The nose of a survey drone is an open cage round the pilot's camera and a small video transmitter. This part closes the cage on top. Datum: the centre of its four posts; the nose is forward.

- Posts: 6.35 mm round, tapped M3, 33 mm to each side and 21.5 mm fore and aft.
- The camera's upright plate stands 22 mm forward. Two tabs on its top edge, 6 × 1.52 mm and 1.52 mm high, are centred 8 mm to each side. The roof must locate them, and drop on from above.
- The transmitter below, centred 23.5 mm to the left, gets warm and needs air.
- The propellers sweep to within 63 mm of the centreline: stay inside 50 mm.
- A hand may push on the middle with 50 N.
- Outdoors, 500 a year.

A flat sheet can rest on the posts and lock the camera plate at once. I laser cut it from 1.52 mm 6061-T6, 75 × 52 mm with 4 mm corners. That covers the posts and stays well clear of the propellers.

The two tab slots are 6.2 × 1.72 mm, 0.2 mm over the tabs each way, so the roof drops on without force. At this gauge the tabs end flush with its top.

Six lengthwise slots open the middle: four 7 mm wide, and one of 4 mm near each side. One of the wide ones lies over the transmitter.

The slots stop short of the ends. If the 9 mm rib between the middle slots takes all 50 N, over the 40.5 mm between the middles of the end bands, it carries 50 × 40.5/4 = 506 N mm, or 146 MPa, which 6061-T6 stands without bending for good.

The model, in FreeCAD:

```python
"""Cage roof. The nose points to -y and left is +x; the centre of the four posts lies at y = -224, and the underside at z = 0."""

import FreeCAD as App
import Part
from FreeCAD import Vector

PLATE = 1.52
M3_HOLE = 3.4
TAB_W, TAB_X, TAB_PLAY = 6, 8, 0.2
CAGE_HALF = 37.5
CAGE_FROM = -250
CAGE_TO = -198
CAGE_POSTS = [(33, -245.5), (33, -202.5)]
FACE_Y = -246
SIDES = (1, -1)


def both(points):
    return [(side * x, y) for x, y in points for side in SIDES]


def holes(points, d):
    """Round holes through the plate."""
    return [Part.makeCylinder(d / 2, PLATE, Vector(x, y, 0)) for x, y in points]


def slots(ends, width):
    """Round-ended slots through the plate, from centre to centre."""
    solids = []
    for a, b in ends:
        a, b = Vector(*a, 0), Vector(*b, 0)
        tip = (b - a).normalize() * (width / 2)
        side = Vector(tip.y, -tip.x, 0)
        outline = Part.Wire([
            Part.LineSegment(a + side, b + side).toShape(),
            Part.Arc(b + side, b + tip, b - side).toShape(),
            Part.LineSegment(b - side, a - side).toShape(),
            Part.Arc(a - side, a - tip, a + side).toShape(),
        ])
        solids.append(Part.Face(outline).extrude(Vector(0, 0, PLATE)))
    return solids


def mirrored(ends):
    return [((side * a[0], a[1]), (side * b[0], b[1])) for a, b in ends for side in SIDES]


def cage_outline():
    outline = Part.makeBox(2 * CAGE_HALF, CAGE_TO - CAGE_FROM, PLATE, Vector(-CAGE_HALF, CAGE_FROM, 0))
    outline = outline.makeFillet(4, [e for e in outline.Edges if e.BoundBox.ZLength > PLATE / 2])
    cuts = holes(both(CAGE_POSTS), M3_HOLE)
    tab_w, tab_t = TAB_W + TAB_PLAY, PLATE + TAB_PLAY
    for x, y in both([(TAB_X, FACE_Y)]):
        cuts.append(Part.makeBox(tab_w, tab_t, PLATE, Vector(x - tab_w / 2, y - tab_t / 2, 0)))
    cuts += slots(mirrored([((32.5, -235), (32.5, -213))]), 4)
    return outline.cut(cuts)


plate = cage_outline().cut(slots(mirrored([((22, -235), (22, -213)), ((8, -235), (8, -213))]), 7))

result = plate
Part.show(result)
```
